A sampler is held on its reactor by this nut, tightened and released by hand. Take the joint face as datum, up positive.

Below the face is a fixed male thread of 303 stainless, M27 × 1.5, 8 mm long, with its flange's top at −10.5 mm. Above it is the sampler's tube: a collar 25.2 mm across and 2.5 mm thick, then a 19 mm shank up to the underside of the sampler at +18.5 mm. The nut is slipped onto the shank from the end away from the collar before the tube is fitted, and must stay on it afterwards. It must rise far enough to free the thread.

Helium at 2.5 bar pushes the joint apart with 95 N. The deck reaches 50 °C. Yearly need: 300.

The nut has to pull a collar down and never get lost. A 3 mm lip with a 19.3 mm bore does both: it runs on the 19 mm shank but cannot pass the 25.2 mm collar. The collar in turn fits inside the thread's minor diameter.

The thread is 7.5 mm long, five turns. With 13 mm of total height the nut can lift clear of the thread and still end below the sampler. An undercut above the thread gives the tool its run-out and houses the collar. The thinnest wall is there, 1.25 mm, with an area of 112 mm²; the gas load of 95 N makes less than 1 MPa.

It is turned from 303 stainless, bore, thread and knurl from the open end. The fixed thread is 303 too, and the two can gall when dry, so the thread gets PTFE grease. The outside is 31 mm, with a straight knurl on the lower 7 mm for the fingers.

CAD program (build123d, mm):

```python
"""Reactor nut. z = 0 is its open lower face, 7.5 mm below the joint face when the nut is tight; up is positive."""

from build123d import *

REACTOR_THREAD = 27
NUT_D = 31
NUT_H = 13
NUT_LIP = 3
KNURL_H = 7
KNURL_TEETH, KNURL_DEEP = 96, 0.25
TUBE_D = 19


def section(points):
    """Half section of a turned piece, as (radius, z)."""
    with BuildSketch(Plane.XZ) as sketch:
        Polygon(*points, align=None)
    return sketch.sketch


NUT_ROOM, NUT_RELIEF, NUT_UNDERCUT = NUT_H - NUT_LIP, 2.5, REACTOR_THREAD + 0.3
NUT = [(REACTOR_THREAD / 2, 0), (NUT_D / 2 - 0.6, 0), (NUT_D / 2, 0.6), (NUT_D / 2, KNURL_H - 0.6), (NUT_D / 2 - 0.6, KNURL_H + 0.6), (NUT_D / 2 - 0.6, NUT_H - 1.2), (NUT_D / 2 - 1.8, NUT_H),
       (TUBE_D / 2 + 0.15, NUT_H), (TUBE_D / 2 + 0.15, NUT_ROOM), (NUT_UNDERCUT / 2, NUT_ROOM), (NUT_UNDERCUT / 2, NUT_ROOM - NUT_RELIEF), (REACTOR_THREAD / 2, NUT_ROOM - NUT_RELIEF)]

with BuildPart() as nut:
    revolve(section(NUT), Axis.Z)
    with BuildSketch(), PolarLocations(NUT_D / 2, KNURL_TEETH):  # the lower band's straight knurl
        RegularPolygon(KNURL_DEEP, 4)
    extrude(amount=KNURL_H, mode=Mode.SUBTRACT)

result = nut.part
```
